One of three wrist motors on a robot's elbow must drive the farthest of three gears on a common axis, 78 mm from its own. Measured from the motor's flange face, that gear lies between 76 and 92 mm and has 48 teeth of module 2, 0.09 mm thin, while the motor's 22 mm shaft ends at 45 mm, with a collar ending at 5 mm, a 6 x 6 mm key sunk 3.5 mm and an M8 end thread. The two other gears, with the same teeth and 100 mm across, turn at 36 to 52 mm and 56 to 72 mm. The part enters through a 70 mm hole, passes 15 N m at peak at up to 4,000 rpm, and needs 0.18 mm of backlash in a greased mesh whose flanks can't be ground. One per robot, 1,000 a year.

The teeth must stand 31 mm beyond the end of the shaft, so the pinion is a long sleeve with its teeth at the far end. Centres of 78 mm give 30 teeth, 64 mm over the tips, which passes the 70 mm hole.

The other gears leave 78 − 50 = 28 mm from the pinion's axis. A 44 mm sleeve clears them by 6 mm. The pinion's teeth reach 32 mm, so on the way in they slide through the tooth gaps of both gears; all three gears must first be turned until their teeth stand in line. The teeth begin at 75 mm, 3 mm past the nearer gear, and end at 93 mm.

The 22 mm bore stops at 46 mm, where the end screw's washer bears. Beyond it a 33 mm bore lets washer and driver in and leaves a 5.5 mm wall. At 15 N m the tooth load is about 500 N, and the sleeve bends at under 4 MPa.

It is hobbed from 16MnCr5, case hardened and ground in the bore. The teeth are 0.09 mm thin once hardened, so they are cut thinner still, by what they grow in the quench. The mating gear's teeth give the other 0.09 mm of backlash.

The part in build123d (millimetres):

```python
"""Roll pinion."""

import math
from collections import namedtuple
from build123d import *

def up(z, x=0, y=0):
    return Plane((x, y, z), (1, 0, 0), (0, 0, 1))


def polar(r, angle):
    return r * math.cos(math.radians(angle)), r * math.sin(math.radians(angle))


def oblong(x0, x1, y0, y1, r=0):
    return [(x0, y0, r), (x1, y0, r), (x1, y1, r), (x0, y1, r)]


EDGE_BREAK = 0.5
Turned = namedtuple("Turned", "start outer inner grooves recesses", defaults=((), (), ()))  # steps (diameter, to z); grooves outside and recesses inside (diameter, from z, width)
Gear = namedtuple("Gear", "module teeth z0 z1 backlash")  # backlash: off this gear's teeth
Key = namedtuple("Key", "width height depth")  # DIN 6885; depth in the shaft
Motor = namedtuple("Motor", "frame flange pilot pcd screw shaft reach key end_screw rotor stator brake cap_d cap o_ring")
WRIST_MOTOR = Motor(120, 12, 110, 145, 8, 22, 45, Key(6, 6, 3.5), 8, 70, 130, 170, 104, 198, 113)
SHAFT_COLLAR = 5
SLIDE = 0.01
MOTOR_BACKLASH = 0.09
CASE_REAR = 120
PINION_TEETH = 30
TRANSFER_MODULE = 2
WHEEL_WIDTH = 16
WHEEL_X = {4: 196, 5: 176, 6: 156}
PINION_GEARS = {axis: Gear(TRANSFER_MODULE, PINION_TEETH, x - CASE_REAR - 1, x - CASE_REAR + WHEEL_WIDTH + 1, MOTOR_BACKLASH) for axis, x in WHEEL_X.items()}
PINION_SEAT = 46  # where the end screw's washer bears
PINIONS = {axis: Turned(SHAFT_COLLAR, [(44, gear.z0), (TRANSFER_MODULE * (PINION_TEETH + 2), gear.z1)], [(WRIST_MOTOR.shaft, PINION_SEAT), (33, gear.z1)]) for axis, gear in PINION_GEARS.items()}


def path(points):
    """The closed line round the corners, as (from, to) for a straight and (from, through, to) for an arc."""
    turns = []
    for before, corner, after in zip(points[-1:] + points[:-1], points, points[1:] + points[:1]):
        here = Vector(*corner[:2])
        if len(corner) < 3 or not corner[2]:
            turns.append((here,))
            continue
        a, b = (Vector(*before[:2]) - here).normalized(), (Vector(*after[:2]) - here).normalized()
        half = math.acos(a.dot(b)) / 2
        run, rise = corner[2] / math.tan(half), corner[2] / math.sin(half) - corner[2]
        turns.append((here + a * run, here + (a + b).normalized() * rise, here + b * run))
    steps = []
    for turn, following in zip(turns, turns[1:] + turns[:1]):
        if len(turn) == 3:
            steps.append(turn)
        if (following[0] - turn[-1]).length > 1e-6:
            steps.append((turn[-1], following[0]))
    return steps


def outline(points):
    return Face(Wire([Edge.make_line(*step) if len(step) == 2 else Edge.make_three_point_arc(*step) for step in path(points)]))


def disc(d, x=0, y=0):
    return Pos(x, y) * Face(Wire.make_circle(d / 2))


def spin(profile, plane=Plane.XY, mode=Mode.ADD):
    """Revolves a profile (radius, z) about the plane's normal."""
    revolve(plane.location * Plane.XZ.location * outline(profile), Axis(plane.origin, plane.z_dir), mode=mode)


def slab(points, plane, height, mode=Mode.ADD):
    extrude(plane.location * outline(points), height, plane.z_dir, mode=mode)


def rod(d, plane, height, mode=Mode.ADD):
    extrude(plane.location * disc(d), height, plane.z_dir, mode=mode)


def stepped(start, steps):
    """The corners (radius, z) along a row of diameters; a list among them is a cone's own corners."""
    points, z = [], start
    for step in steps:
        points += step if isinstance(step, list) else [(step[0] / 2, z), (step[0] / 2, step[1])]
        z = points[-1][1]
    return points


def turned_sides(piece):
    """The outside and the inside of a turned piece, with the edges at its two ends chamfered."""
    outer = stepped(piece.start, piece.outer)
    inner = stepped(piece.start, piece.inner or [(0, outer[-1][1])])
    for side, way in ((outer, -1), (inner, 1)):
        (r0, z0), (r1, z1) = side[0], side[-1]
        if r1 and side[-2][0] == r1:
            side[-1:] = [(r1, z1 - EDGE_BREAK), (r1 + way * EDGE_BREAK, z1)]
        if r0 and side[1][0] == r0:
            side[:1] = [(r0 + way * EDGE_BREAK, z0), (r0, z0 + EDGE_BREAK)]
    return outer, inner


def turn(piece):
    outer, inner = turned_sides(piece)
    spin(outer + inner[::-1])
    for d, z, width in piece.grooves:
        spin(oblong(d / 2, d, z, z + width), mode=Mode.SUBTRACT)
    for d, z, width in piece.recesses:
        rod(d, up(z), width, Mode.SUBTRACT)


def half_tooth(module, teeth, r, backlash):
    """Half the angle of a 20 degree involute tooth at that radius."""
    pitch, pressure = module * teeth / 2, math.radians(20)
    roll = math.acos(min(1, pitch * math.cos(pressure) / r))
    return math.degrees((math.pi * module / 2 - backlash) / (2 * pitch) + math.tan(pressure) - pressure - math.tan(roll) + roll)


def flank(module, teeth, backlash, low=-1.25, high=1.25, count=5):
    """(radius, half angle) up one flank."""
    pitch = module * teeth / 2
    root, tip = pitch + low * module, pitch + high * module
    foot = max(root, pitch * math.cos(math.radians(20)))
    radii = [root] * (foot - root > 1e-6) + [foot + (tip - foot) * k / (count - 1) for k in range(count)]
    return [(r, half_tooth(module, teeth, r, backlash)) for r in radii]


def hob(gear):
    """Cuts the gaps of a spur gear or spline; a tooth stands on +x."""
    step, side = 360 / gear.teeth, flank(gear.module, gear.teeth, gear.backlash)
    one, other = [Vector(polar(r, a)) for r, a in side], [Vector(polar(r, step - a)) for r, a in side]
    edges = [Edge.make_line(one[0], other[0]), Edge.make_line(one[-1], other[-1])]
    for points in (one, other):
        edges += [Edge.make_three_point_arc(*points[-5::2])] + [Edge.make_line(*points[:2])] * (len(points) > 5)
    gap = Face(Wire(edges))
    extrude([Pos(0, 0, gear.z0) * Rot(0, 0, k * step) * gap for k in range(gear.teeth)], gear.z1 - gear.z0, (0, 0, 1), mode=Mode.SUBTRACT)


def spline_socket(gear):
    side = flank(gear.module, gear.teeth, -SLIDE, -1.1, 1.15, 4)
    return [polar(r, 360 * k / gear.teeth + way * a) for k in range(gear.teeth) for way in (-1, 1) for r, a in side[::-way]]


def broach(spline):
    slab(spline_socket(spline), up(spline.z0), spline.z1 - spline.z0, Mode.SUBTRACT)


def keyway_top(bore, key):
    return bore / 2 + key.height - key.depth + 0.3


def hub_keyway(bore, key, z0, z1):
    slab(oblong(0, keyway_top(bore, key), -key.width / 2, key.width / 2), up(z0), z1 - z0, Mode.SUBTRACT)


axis = 4
blank = PINIONS[axis]
teeth = PINION_GEARS[axis]
key = WRIST_MOTOR.key
spline = None

with BuildPart() as part:
    turn(blank)
    hob(teeth)
    if key:
        hub_keyway(blank.inner[0][0], key, blank.start, blank.inner[0][1])
    if spline:
        broach(spline)

result = part.part
```
